- Role: closes the underside of a drone's motor housing and cools the controller board inside.
- Heat: 30 W in loaded hover, in air up to 40 °C, with rotor wash.
- Datum: centre of the housing's rim, level with this part's upper face; x outward along the arm, mm.
- Housing rim: 116 x 96, corners R24, with M4 threads at (±25, ±42). Screw heads are 7 across.
- Arm's socket: 56 across, with its axis 12 above the datum. It ends at x = -56.5, and hangs 16 below the rim there.
- Board: M3 screws at (±47, ±30). A thermal pad 1.25 thick lies under it. Soldered pins stick out 0.2 below the board, with solder round them: at (-46, -19.5), (-46, -8.5), (-32.6, 11.6), (-10.6, 11.6), (11.4, 11.6), (-31, -29.5) and (35, -18.5), and a pair at (-48, 16.4) and (-43, 16.4).
- Hose and leads: through a 20 mm seal at (41, 0), in a wall 4 thick.
- On two of the four, a spray head of about 1 kg hangs from M4 screws at (±15, ±31.5); its feet meet this part 20 below the datum.
- Hosed down daily; a bead of silicone seals the rim, and the screws go in with threadlocker. 12,000 a year.

Plate, fins, board posts and screw bosses in one piece call for die casting; A380 conducts well enough for 30 W.

The plate is 114 x 96 mm and 4 mm thick. Eleven fins at 7 mm pitch hang 16 mm below it, level with the feet of the spray head. Their total length is 972 mm, so they add 0.031 m² to the plate's 0.011, and their ends about 0.001. With about 15 to 20 W/m²K, 30 W over 0.043 m² gives 35 to 47 K; this is still to be measured. The fins are 3 mm at the root and taper by 2.5 degrees a side to leave the die. The channels are open at both ends. The middle fins stop short of the hose, and the outer ones stop short of the board's screw holes.

Posts hold the board 1 mm up, which squeezes the pad by a quarter of a millimetre. Pockets 1.5 mm deep keep the soldered pins off the metal. Four bosses between the fins take the spray head's threads.

The model, in CadQuery:

```python
"""Heat sink. The motor housing's lid; it carries the controller board. The origin is on the arm's axis, 12 above the brief's datum. Its 0.043 m2 shed the 30 W of loaded hover at 35 to 47 K over the air."""

import math
import cadquery as cq

MOUNT_L = 116
MOUNT_W = 96
MOUNT_R = 24
MOUNT_RIM = -12
SINK_T, FIN_TIP, FIN_PITCH, FIN_T = 4, -32, 7, 3
SINK_SCREWS = [(x, y) for x in (-25, 25) for y in (-42, 42)]
STALK_SCREWS = [(x, y * FIN_PITCH) for x in (-15, 15) for y in (-4.5, 4.5)]
HOSE_HOLE = (41, 0)
ESC_SCREWS = [(x, y) for x in (-47, 47) for y in (-30, 30)]
POLE_PITCH = 11
BRIDGES, BRIDGE_Y = (-28, -6, 16), 11.6
ESC_SUPPLY = [(-46, -19.5), (-46, -19.5 + POLE_PITCH)]
ESC_NOZZLE = (-45.5, 16.4)
ESC_PHASES = [(x - 4.6, BRIDGE_Y) for x in BRIDGES]
BANK_AT = (2, -24)
BANK_PLACES = [(i * POLE_PITCH, j * POLE_PITCH / 2) for i in range(-3, 4) for j in (-1, 1)]  # on the capacitor board; the first and the last are its posts, whose pins come through the controller board
PITCH = {3: 0.5, 4: 0.7}


def level(z):
    return cq.Workplane("XY", origin=(0, 0, z))


def oblong(w, h, r):
    return cq.Sketch().rect(w, h).vertices().fillet(r)


def posts(d, z0, z1, draft, at):
    """Round bosses or holes, d across at z0."""
    return level(z0).pushPoints(at).circle(d / 2).extrude(z1 - z0, taper=draft)


SINK_Z, ESC_Z = MOUNT_RIM - SINK_T, MOUNT_RIM + 1
BANK_POSTS = [(BANK_AT[0] + x, BANK_AT[1] + y) for x, y in (BANK_PLACES[0], BANK_PLACES[-1])]

sink = (
    level(MOUNT_RIM)
    .center(1, 0)
    .placeSketch(oblong(MOUNT_L - 2, MOUNT_W, MOUNT_R - 2))
    .extrude(SINK_Z - MOUNT_RIM, taper=2)
)

ends = [(-48, 28), (-48, 28), (-48, 54), (-48, 54), (-42, 42), (-42, 42)]  # from the middle outward, clear of the hose and of the board's screws
for k in range(-5, 6):
    x0, x1 = ends[abs(k)]
    fin = (
        level(SINK_Z + 0.5)
        .center((x0 + x1) / 2, k * FIN_PITCH)
        .placeSketch(oblong(x1 - x0, FIN_T, 1.2))
        .extrude(FIN_TIP - SINK_Z - 0.5, taper=2.5)
    )
    sink = sink.union(fin)

nozzle_room = (
    level(MOUNT_RIM)
    .center(*ESC_NOZZLE)
    .placeSketch(oblong(12, 7, 3))
    .extrude(-1.5, taper=10)
)

sink = (
    sink.union(posts(9.6, SINK_Z + 0.5, FIN_TIP, 2.5, STALK_SCREWS))
    .union(posts(7, MOUNT_RIM - 0.5, ESC_Z, 3, ESC_SCREWS))
    .cut(posts(9, MOUNT_RIM, MOUNT_RIM - 1.5, 10, ESC_SUPPLY + ESC_PHASES + BANK_POSTS))  # room under the soldered pins
    .cut(nozzle_room)
    .cut(posts(4.9, MOUNT_RIM, SINK_Z, 3, SINK_SCREWS))
    .cut(posts(20.4, MOUNT_RIM, SINK_Z, 3, [HOSE_HOLE]))
)

# M3 threads, right through the plate
sink = sink.cut(level(ESC_Z).pushPoints(ESC_SCREWS).circle(3 / 2).extrude(-(5 + 2 * PITCH[3])))

# M4 threads, 11 deep from the fins' tips; the depth is to the drill's point
drill_r = (4 - PITCH[4]) / 2
drill_depth = 11 + 3 * PITCH[4] + 0.3 * 4
stalk_bore = (
    cq.Workplane("XZ", origin=(0, 0, FIN_TIP))
    .polyline(
        [
            (0, -1),
            (2, -1),
            (2, 11),
            (drill_r, 11),
            (drill_r, drill_depth - drill_r / math.tan(math.radians(59))),
            (0, drill_depth),
        ]
    )
    .close()
    .revolve(360, (0, 0, 0), (0, 1, 0))
)
for x, y in STALK_SCREWS:
    sink = sink.cut(stalk_bore.translate((x, y, 0)))

result = sink
```
